Under the ceiling of a refrigerator's upper drawer space, at the front, something has to carry the touch display and a light. Datum: centreline, ceiling, and the cabinet's front plane.

- The opening is 514 wide. The ceiling is plastic at its front edge, with plastic behind the steel up to 26 mm back. Beyond that it is steel sheet alone, with 3.3 mm holes at 0 and ±220, 41 back.
- The display's body is 89 x 19 and 20 deep, behind a bezel 98 x 26 x 2. Its centre is 120 right of the centreline.
- The light strip is 400 x 12 x 8 and hangs facing down into the drawer.
- The drawer's rim passes 44 below the ceiling. Nothing may stand in front of the front plane.
- Cold, damp, wiped by hand and pressed with a finger. 3,000 a year.

This is a shallow channel in 0.5 mm stainless 304, which stands damp and wiping. It is laser cut and folded, so it needs no tool.

The face stands 3 mm behind the front plane, which leaves 1 mm in front of the 2 mm bezel. It is 30 mm high: the bezel needs 26, and with the 8 mm light below, the drawer's rim still passes 6 mm clear. The window is 90 x 20, half a millimetre round the display's body.

The top flange is 46 mm deep and runs past the plastic edge, so its three rivets pull on steel, with 8 mm left behind the hole centres. The bottom flange is 20 mm deep, which gives the 12 mm light a flat bed and stiffens the face against a finger. Its rear edge is hemmed, because a hand reaching into the drawer can touch it. At 500 mm wide it leaves 7 mm at each end. A wiping hand can touch these ends too, and the top flange's rear edge under the ceiling, and the laser leaves both sharp. So all cut edges and corners are brushed round by hand, to about 0.2 mm on both sides of the sheet, while the blank is still flat and easy to reach.

The part in OpenSCAD (millimetres):

```openscad
// Fascia. X runs right from the centreline, Y back from 55 mm in front of the cabinet's front plane, and Z up from the floor, with the ceiling at 818.

$fn = 96;
eps = 0.01;

HEIGHT = 864;
SKIN = 0.5;
WALL = 46;
LAP = 20;
CEILING_Z = HEIGHT - WALL;
FASCIA_Y = 58;
FASCIA_H = 30;
FASCIA_W = 500;
DISPLAY = [90, 20];
DISPLAY_X = 120;
RIVET_HOLE = 3.3;

FASCIA_RIVETS = [for (x = [-220, 0, 220]) [x, FASCIA_Y + 38]];

z = CEILING_Z - FASCIA_H;
bend = 2 * SKIN;  // outside radius of the bends
hem_y = FASCIA_Y + LAP - bend;

// Points along an arc about c, from angle a to angle b
function arc(c, r, a, b) =
    let (n = ceil($fn * abs(b - a) / 360))
    [for (i = [0:n]) let (t = a + (b - a) * i / n) c + r * [cos(t), sin(t)]];

// Folded sheet: top flange, front, and bottom lap with its edge hemmed back
// All cut edges and corners are brushed round to about 0.2 mm on the flat blank
module fascia() {
    top_bend = [FASCIA_Y + bend, CEILING_Z - bend];
    bottom_bend = [FASCIA_Y + bend, z + bend];
    hem = [hem_y, z + bend];

    translate([-FASCIA_W / 2, 0, 0])
        rotate([90, 0, 90])
            linear_extrude(FASCIA_W)
                polygon(concat(
                    // outside of the sheet
                    [[FASCIA_Y + 46, CEILING_Z]],
                    arc(top_bend, bend, 90, 180),
                    arc(bottom_bend, bend, 180, 270),
                    arc(hem, bend, -90, 90),
                    [[hem_y - 4 * SKIN, z + 4 * SKIN]],
                    // inside of the sheet
                    [[hem_y - 4 * SKIN, z + 3 * SKIN]],
                    arc(hem, bend - SKIN, 90, -90),
                    arc(bottom_bend, bend - SKIN, 270, 180),
                    arc(top_bend, bend - SKIN, 180, 90),
                    [[FASCIA_Y + 46, CEILING_Z - SKIN]]
                ));
}

module rivet_holes() {
    for (p = FASCIA_RIVETS)
        translate([p[0], p[1], CEILING_Z - SKIN - eps])
            cylinder(d = RIVET_HOLE, h = 4);
}

module display() {
    translate([DISPLAY_X, FASCIA_Y, z + FASCIA_H / 2])
        cube([DISPLAY[0], 4, DISPLAY[1]], center = true);
}

difference() {
    fascia();
    rivet_holes();
    display();
}
```
